A round floor robot, 330 mm across and 3.6 kg, meets furniture at 0.3 m/s. This part covers its front half, yields 4 mm back or 2 mm sideways, and presses switch levers at x ±40, y 141, z 58 to 61. Datum: the robot's centre on the floor, y forward. The fixed glass top has radius 150, underside z 76; the deck below it ends at radius 141. A wall, radius 156.5 to 157.7, top z 73.3, carries the part. It has gaps 12 mm wide at the eight screws named below, and 7.6 mm wide at x ±40 from z 55 up. The rear shell starts at y −16. A leaf spring pushes forward at x ±42, z 50 to 56. At z 20 a retaining strip brings eight 2.2 mm screws on radius 161.3, at 10, 34, 58 and 82° from the x axis, each side. Sensors look out at z 35 to 49: over x ±95 in front, and y 86 to 101 on the right. Panes 2 mm thick, each with the stub of its gate under the middle, are glued in there. Indoors; 50,000 a year.

The part takes 0.16 J at each knock and is in plain view, so it is moulded in ABS with a skirt 2 mm thick that leans 0.6° for the mould.

It ends at y −11. That leaves 5 mm to the rear shell, and 1 mm when pushed in. A flange reaches under the glass to radius 145.6, 0.2 mm above the wall and 0.3 mm below the glass. At full stroke its front edge stands at 141.6, still clear of the deck.

Two ribs reach back to the switch levers. Their ends are 6.4 mm wide, so they still meet the levers after a sideways blow. Where the part glides on the wall, the hollow bead is filled by narrow ribs.

Eight bosses at the lower edge take the strip's screws. They stand 4 mm in from the skirt, so the core can't draw down past them: eight lifters must form the room above, and the bead is filled there to let them move inward. Both sensor openings are straight cuts, one along y and one along x, each formed by a slide.

CAD program (FreeCAD, mm):

```python
"""Bumper."""

import math
import FreeCAD as App
import Part
from FreeCAD import Vector

WALL, DRAFT = 2, 0.6
SMALL_PILOT = 1.9
SMALL_BOSS = 5
BODY_R, DECK_Z, SKIRT_Z = 165, 78, 20
PANEL_R = 150
CHANNEL_R = 155
CHANNEL_Z = 75.7
SEAM_R, SEAM_W, SEAM_DEPTH = 154, 0.7, 0.4  # a fine groove round the channel
CEILING_Z = 73.5
FLANGE_R = 145.6
BUMPER_END_Y = -11
GAP_KINK = 2.5
STRIP_SCREW_R = 161.3
STRIP_ANGLES = (10, 34, 58, 82)
STRIP_BOSS_Z = 28
GLIDE_ANGLES = (22, 46, 70)
WINDOW_X, SIDE_WINDOW_Y, WINDOW_Z = (-95, 95), (86, 101), (35, 49)
PUSHER_X = 40
PUSHER_Y = 141.1
PUSHER_W = 6.4
MAIN_BOARD_Z = 55
SIDES = (1, -1)  # right, left


def lean(height):
    """How far a drafted wall leans over that height."""
    return height * math.tan(math.radians(DRAFT))


def turned(shape, angle):
    """A copy of the shape, turned about z."""
    return shape.rotated(Vector(0, 0, 0), Vector(0, 0, 1), angle)


def headings(shape, angles):
    """Copies of the shape at those headings, on the right and mirrored on the left."""
    return [turned(shape, a if s > 0 else 180 - a) for s in SIDES for a in angles]


def outline(*corners):
    """A polygon of (radius, height), drawn behind the z axis; a corner's third number is its radius."""
    points = [Vector(0, -c[0], c[1]) for c in corners]
    bends = []
    for i, (corner, p) in enumerate(zip(corners, points)):
        if len(corner) < 3:
            bends.append((p, None, p))
            continue
        r = corner[2]
        u = (points[i - 1] - p).normalize()
        v = (points[(i + 1) % len(points)] - p).normalize()
        half = u.getAngle(v) / 2
        reach = r / math.tan(half)
        middle = p + (u + v).normalize() * (r / math.sin(half) - r)
        bends.append((p + u * reach, middle, p + v * reach))
    edges = []
    for (start, middle, end), following in zip(bends, bends[1:] + bends[:1]):
        if middle is not None:
            edges.append(Part.Arc(start, middle, end).toShape())
        edges.append(Part.LineSegment(end, following[0]).toShape())
    return Part.Face(Part.Wire(edges))


def pad(corners, start, end):
    """A solid on a counterclockwise polygon, from start to end; the sides lean in by the draft on the way."""
    inset = lean(abs(end - start))
    near, far = [], []
    for i, (x, y) in enumerate(corners):
        p = Vector(x, y, 0)
        before = Vector(*corners[i - 1], 0)
        after = Vector(*corners[(i + 1) % len(corners)], 0)
        u, v = (p - before).normalize(), (after - p).normalize()
        m, n = Vector(-u.y, u.x, 0), Vector(-v.y, v.x, 0)
        q = p + (m + n) * (inset / (1 + m.dot(n)))
        near.append(Vector(x, y, start))
        far.append(Vector(q.x, q.y, end))
    faces = [Part.Face(Part.makePolygon(ring + ring[:1])) for ring in (near, far)]
    for i in range(len(corners)):
        side = [near[i - 1], near[i], far[i], far[i - 1], near[i - 1]]
        faces.append(Part.Face(Part.makePolygon(side)))
    solid = Part.makeSolid(Part.makeShell(faces))
    if solid.Volume < 0:
        solid.reverse()
    return solid


def lathe(*corners):
    """Revolves a polygon of (radius, height) about z."""
    return outline(*corners).revolve(Vector(0, 0, 0), Vector(0, 0, 1), 360)


BEAD_Z = DECK_Z - 0.2


def rim_section(inner):
    """Skirt, rounded bead and channel with its groove, which top shell and bumper share."""
    outside, inside = BODY_R - lean(BEAD_Z - SKIRT_Z), BODY_R - WALL - lean(CEILING_Z - SKIRT_Z)
    return [(BODY_R, SKIRT_Z), (outside, BEAD_Z, 5.5), (CHANNEL_R + 2.5, BEAD_Z, 2), (CHANNEL_R, CHANNEL_Z, 1.5),
            (SEAM_R + SEAM_W / 2, CHANNEL_Z), (SEAM_R, CHANNEL_Z - SEAM_DEPTH), (SEAM_R - SEAM_W / 2, CHANNEL_Z),
            (inner, CHANNEL_Z), (inner, CEILING_Z), (CHANNEL_R + 0.8, CEILING_Z, 2), (CHANNEL_R + 3.4, BEAD_Z - WALL), (inside, BEAD_Z - WALL, 3.4),
            (BODY_R - WALL, SKIRT_Z)]


def ahead_of(y):
    """All that lies ahead of one side of the bumper's gap."""
    half = [(PANEL_R - 1, y + GAP_KINK), (SEAM_R + 0.5, y), (200, y), (200, 200)]
    return half + [(-u, v) for u, v in half[::-1]]


SILL_NOTCH = (4.4, 0.4)  # width and depth; takes the stub of the pane's gate
SIDE_WINDOW_X = (-SIDE_WINDOW_Y[1], -SIDE_WINDOW_Y[0])  # the side window is drawn at the nose, and turned


def window_cutter(span, reach=BODY_R + 5):
    window = Part.makeBox(span[1] - span[0], reach - 60, WINDOW_Z[1] - WINDOW_Z[0], Vector(span[0], 60, WINDOW_Z[0]))
    notch = Part.makeBox(SILL_NOTCH[0], reach - 60, SILL_NOTCH[1] + 1,
                         Vector(sum(span) / 2 - SILL_NOTCH[0] / 2, 60, WINDOW_Z[0] - SILL_NOTCH[1]))
    return window.fuse(notch).removeSplitter()


def bumper_span():
    return pad(ahead_of(BUMPER_END_Y), SKIRT_Z - 1, DECK_Z + 1)


bumper = lathe(*rim_section(FLANGE_R)).common(bumper_span())

# infrared windows, bosses for the strip, ribs with broad ends that press the switches, and ribs that glide on the chassis
bumper = bumper.cut(window_cutter(WINDOW_X))
bumper = bumper.cut(turned(window_cutter(SIDE_WINDOW_X), -90))

boss_r = (SMALL_BOSS - 0.2) / 2
boss_h = STRIP_BOSS_Z - SKIRT_Z
boss = Part.makeCone(boss_r + lean(boss_h), boss_r, boss_h, Vector(STRIP_SCREW_R, 0, SKIRT_Z))
bumper = bumper.multiFuse(headings(boss, STRIP_ANGLES)).removeSplitter()

# drafted holes for thread-forming screws, with a lead-in chamfer
pilot_r, pilot_end = SMALL_PILOT / 2, STRIP_BOSS_Z - 1.5
pilot = lathe((0, SKIRT_Z), (pilot_r + 0.3, SKIRT_Z), (pilot_r, SKIRT_Z + 0.3),
              (pilot_r - lean(pilot_end - SKIRT_Z), pilot_end), (0, pilot_end))
pilot = pilot.translated(Vector(STRIP_SCREW_R, 0, 0))
for drill in headings(pilot, STRIP_ANGLES):
    bumper = bumper.cut(drill)

pushers = []
for s in SIDES:
    x, y0, y1, y2 = s * PUSHER_X, PUSHER_Y - 0.15, PUSHER_Y + 1.65, 158.5
    pushers.append(pad([(x - PUSHER_W / 2, y0), (x + PUSHER_W / 2, y0), (x + PUSHER_W / 2, y1), (x + 0.9, y1),
                        (x + 0.9, y2), (x - 0.9, y2), (x - 0.9, y1), (x - PUSHER_W / 2, y1)],
                       CEILING_Z, MAIN_BOARD_Z + 2.5))

# the bead is hollow, but filled over those ribs and bosses
bead = lathe((PANEL_R, CEILING_Z), (BODY_R - 2.6, CEILING_Z), (BODY_R - 2.6, BEAD_Z - 1.9), (CHANNEL_R + 2, BEAD_Z - 1.9),
             (PANEL_R, CEILING_Z + 0.5))
fill_h = BEAD_Z - CEILING_Z
glide = Part.makeBox(BODY_R - PANEL_R, 1.2, fill_h, Vector(PANEL_R, -0.6, CEILING_Z))
disc = Part.makeCylinder((SMALL_BOSS + 0.1) / 2, fill_h, Vector(STRIP_SCREW_R, 0, CEILING_Z))
fills = headings(glide, GLIDE_ANGLES) + headings(disc, STRIP_ANGLES)
for s in SIDES:
    fills.append(Part.makeBox(1.8, 158.5 - (PUSHER_Y - 0.15), fill_h, Vector(s * PUSHER_X - 0.9, PUSHER_Y - 0.15, CEILING_Z)))
bumper = bumper.multiFuse(pushers + [bead.common(fill) for fill in fills]).removeSplitter()

result = bumper
Part.show(result)
```
